We need the branch that leaves a vacuum valve's body at 90 degrees and joins the pipe. Heights are from the body tube's axis.

The tube is 57 mm outside with a 53 mm bore. Its wall has a 28 mm round hole for this branch. Below a height of 27.5 mm the hole narrows to 26 mm along the tube, which leaves two small ledges. The branch must come out square, with its face at 50 mm, and be joined vacuum tight.

The pipe end is KF25 to ISO 2861: 40 mm outside, rim 3 mm, back 15°, hub 28 mm, recess 26.2 x 2.5 mm. Keep at least 21 mm clear for the gas, and nothing may stand into the tube's bore, where a poppet moves.

Inside is 1e-8 mbar, outside is room air; bakes reach 120 °C. Yearly number: 2,000.

A plain pipe end set on a curved wall gives a weld of changing thickness right at the corner. I give the branch a foot instead: a round patch of the tube's own wall, about 2 mm thick, so the weld is a butt joint between like thicknesses.

The foot is 27.9 mm across for the 28 mm hole. Two shoulders, 25.7 mm apart, rest on the ledges at 27.5 mm. They set the 50 mm leg, hold the port square and then melt into the weld. The foot's underside follows the 53 mm bore, so nothing stands proud inside.

The piece is 304, turned first for the KF flange, the 25 mm neck and the 22 mm bore, which leaves a 1.5 mm wall. The saddle, shoulders and blend are then milled. The blend between neck and foot has a 2.5 mm radius, that of the ball cutter.

CAD program (CadQuery, mm):

```python
"""Side port. Its foot is a patch of the body's wall, blended into the neck; the body's axis is x."""

from math import radians, tan
import cadquery as cq

KF_D, KF_RIM, KF_TAPER, KF_RECESS, KF_DEEP = 40, 3, 15, 26.2, 2.5
LEG, HUB_D, HUB_L, NECK_D = 50, 28, 14, 25
PORT_BORE = 22
FOOT_D, BLEND_R = 28, 2.5
LEDGE_SPAN, LEDGE_TOP, LEDGE_PLAY = 26, 27.5, 0.3  # the side port stands on two ledges in its hole
EDGE = 0.3
WELD_GAP = 0.1
BODY_D = 57
BODY_L = 48
BODY_BORE = 53
KF_BACK = KF_RIM + (KF_D - HUB_D) / 2 * tan(radians(KF_TAPER))


def disc(d, z, length):
    """A round step on the z axis, from z over a signed length."""
    return cq.Workplane("XY", origin=(0, 0, z)).circle(d / 2).extrude(length)


def kf_flange():
    """KF25 flange on its hub, facing +z one leg from the origin."""
    return (
        cq.Workplane("XZ")
        .polyline([(0, LEG - HUB_L), (HUB_D / 2, LEG - HUB_L), (HUB_D / 2, LEG - KF_BACK),
                   (KF_D / 2, LEG - KF_RIM), (KF_D / 2, LEG), (0, LEG)])
        .close()
        .revolve(360, (0, 0, 0), (0, 1, 0))
        .faces(">Z").edges().chamfer(EDGE)
        .cut(disc(KF_RECESS, LEG, -KF_DEEP))
    )


body = cq.Workplane("YZ", origin=(-BODY_L / 2, 0, 0))

# shoulders set the leg, hold the port square and melt into the weld
shoulders = (
    cq.Workplane("XY")
    .rarray(LEDGE_SPAN - LEDGE_PLAY + FOOT_D, 1, 2, 1)
    .rect(FOOT_D, FOOT_D)
    .extrude(LEDGE_TOP)
)

port = (
    body.circle(BODY_D / 2).extrude(BODY_L)
    .union(disc(NECK_D, 0, LEG - HUB_L))
    .edges("%BSPLINE").fillet(BLEND_R)
    .intersect(disc(FOOT_D - WELD_GAP, 0, LEG))
    .cut(cq.Workplane("YZ", origin=(-BODY_L / 2, 0, 0)).circle(BODY_BORE / 2).extrude(BODY_L))
    .cut(shoulders)
    .union(kf_flange())
    .cut(disc(PORT_BORE, 0, LEG))
)

result = port
```
